Design the rotating end of a welding robot's wrist. Customers' tools bolt to it, so the outer face follows ISO 9409-1-40-4-M6 and lies 65 mm from the wrist centre, which is the datum.

Going outward from there: a mitre gear of 12 mm bore with a 4 × 8 mm key at 11 to 19.5 mm, then a 0.5 mm shim; two angular contact bearings of 25 mm bore at 20 to 27 and 40 to 47, with a spacer between. One central screw through the gear must clamp all of these and preload the bearings. A seal lip for 28 mm runs at 50.5 to 54.5. A fixed retaining ring ends at 55; its four M2.5 screws on a 43 mm circle, with 4.5 mm heads, must go in and out with the flange in place.

Load: 5 kg at up to 224 mm from the wrist centre; torque up to 16 N m. 1,500 a year.

The standard fixes the front: a 50 mm register, a 25 mm recess, four M6 on 40 mm and a 6 mm dowel hole. Behind it the part steps down so that everything slides on from the inner end. That makes it a turned piece, from tempered 42CrMo4 bar with ground seats.

The 28 mm step is both the outer bearing's shoulder and the seal's track. The 25 mm seat stops at 20.3 mm, 0.3 mm short of the inner bearing's end. The clamping force therefore goes through gear and shim into the bearing ring, not onto the flange's own step. An M4 thread in the inner end takes the screw.

The plate is 9 mm thick and starts at 56 mm, 1 mm clear of the fixed ring. With M6 threads right through it, a tool's screw that reaches in more than 10 mm would jam against the ring. So these holes are drilled through at 5 mm, but a bottoming tap ends the threads at 7.5 mm. A screw's thread may be incomplete over its last two pitches, 2 mm, so one that is too long stops with its end at 9.5 mm at most, 0.5 mm short of the ring. It then leaves the tool loose, so the manual must limit the reach to 7.5 mm. Four 5 mm holes through the plate line up with the ring's screws, so their 4.5 mm heads and the key can pass. A gauge hole in the rim marks zero.

The part in FreeCAD (millimetres):

```python
"""Tool flange."""

import FreeCAD as App
import Part
from FreeCAD import Vector
from math import cos, radians, sin, tan


def polar(radius, angle):
    return radius * cos(radians(angle)), radius * sin(radians(angle))


def ring_of(d, count, start=0):
    return [polar(d / 2, start + 360 * k / count) for k in range(count)]


def gauge_hole(side, at, skin):
    """One of the two holes, on either side of a joint, that are in line at its zero; a bridge gauge in them sets the turn count"""
    return "jig dowel", side, [at], skin + int(side[0] + "1"), skin - int(side[0] + "3"), 3


FLANGE_OUT = 65
CENTRE = [(0, 0)]
LEAD_IN = 0.5
SNUG = 0.02  # a lighter press, for small or thin hubs and for rings that must stay put
SEAT = 0.01  # a shaft is this much over the bore of its bearing, k5; most outer rings are a push fit, H7
DRILL_POINT, JIG_POINT = 140, 118
PITCH = {4: 0.7, 6: 1}
KEY_DEPTH = {4: 2.5}  # in the shaft
MITRE_KEY = (4, 8, 15.3, 12, -1)  # width, length, middle, shaft, run_out: DIN 6885 A; run_out: the seat is open toward that end
FLANGE_SHOULDER = 47
RETAINER_SCREWS = ring_of(43, 4, 22.5)
TOOL_SCREWS, TOOL_DOWEL = ring_of(40, 4, 45), [(0, 20)]  # ISO 9409-1-40-4-M6: register 50 h8, recess 25 H8, dowel 6 H7
HUB_R, SEAT_R = (12 + SNUG) / 2, (25 + SEAT) / 2
TOOL_FLANGE = [  # (radius, z)
    (0, 11.2), (HUB_R - 0.3, 11.2), (HUB_R, 11.2 + 0.3), (HUB_R, 20.3),
    (SEAT_R - LEAD_IN, 20.3), (SEAT_R, 20.3 + LEAD_IN), (SEAT_R, FLANGE_SHOULDER),
    (14 - LEAD_IN, FLANGE_SHOULDER), (14, FLANGE_SHOULDER + LEAD_IN), (14, 56),
    (25 - LEAD_IN, 56), (25, 56 + LEAD_IN), (25, FLANGE_OUT - LEAD_IN), (25 - LEAD_IN, FLANGE_OUT),
    (12.5 + LEAD_IN, FLANGE_OUT), (12.5, FLANGE_OUT - LEAD_IN), (12.5, 59), (0, 59),
]
# kind, side the tool comes from, places along the other two axes, top, floor, d
TOOL_FLANGE_CUTS = [("tap", "+Z", TOOL_SCREWS, FLANGE_OUT, 57.5, 6), ("dowel", "+Z", TOOL_DOWEL, FLANGE_OUT, 59, 6),  # the threads end inside the plate, which keeps a long screw off the retainer
                    ("hole", "+Z", RETAINER_SCREWS, FLANGE_OUT, 55, 5),  # the retainer's screws go in through these
                    ("tap", "-Z", CENTRE, 11.2, 22.5, 4)]
FLANGE_HOLES = [gauge_hole("-X", (0, 58.5), -25)]


def revolved(profile):
    points = [Vector(r, 0, z) for r, z in profile]
    face = Part.Face(Part.makePolygon(points + points[:1]))
    return face.revolve(Vector(0, 0, 0), Vector(0, 0, 1), 360)


def keyseat(key):
    """The pocket for a parallel key on the +x side of a shaft."""
    width, length, middle, shaft, run_out = key
    r = width / 2
    reach = (length - width) / 2
    low = middle - reach - (r if run_out == -1 else 0)
    high = middle + reach + (r if run_out == 1 else 0)
    x = shaft / 2 - KEY_DEPTH[width]
    a, b = Vector(x, -r, low), Vector(x, r, low)
    c, d = Vector(x, r, high), Vector(x, -r, high)
    wire = Part.Wire([
        Part.Arc(a, Vector(x, 0, low - r), b).toShape(),
        Part.LineSegment(b, c).toShape(),
        Part.Arc(c, Vector(x, 0, high + r), d).toShape(),
        Part.LineSegment(d, a).toShape(),
    ])
    return Part.Face(wire).extrude(Vector(KEY_DEPTH[width] + 1, 0, 0))


def spot_in(side, point, level):
    """A point of a cut in the piece's coordinates."""
    k = "XYZ".index(side[1])
    return Vector(*point[:k], level, *point[k:2])


def toward(side):
    return spot_in(side, (0, 0), int(side[0] + "1"))


def drilling(kind, depth, d):
    """Diameter and full depth of the hole that is drilled for a cut."""
    if kind == "tap":
        return round(d - PITCH[d] + 0.01, 1), depth + 2.5 * PITCH[d]
    return (round(d - 0.2, 1), depth + 1) if kind == "dowel" else (d, depth)


def machining(kind, side, at, top, floor, d):
    """What one cut takes away."""
    depth, r = abs(top - floor), d / 2
    drill, deep = drilling(kind, depth, d)
    profile = [(0, 0), (r, 0)]
    if kind in ("tap", "dowel"):
        profile += [(r, -depth), (drill / 2, -depth)]
    point_angle = JIG_POINT if "jig" in kind else DRILL_POINT
    profile += [(drill / 2, -deep), (0, -deep - drill / 2 / tan(radians(point_angle / 2)))]
    tool = revolved(profile)
    turn = App.Rotation(Vector(0, 0, 1), toward(side))
    return [tool.transformed(App.Placement(spot_in(side, point, top), turn).toMatrix()) for point in at]


piece = revolved(TOOL_FLANGE)
piece = piece.cut(keyseat(MITRE_KEY))
for cut in TOOL_FLANGE_CUTS + FLANGE_HOLES:
    for tool in machining(*cut):
        piece = piece.cut(tool)

result = piece
Part.show(result)
```
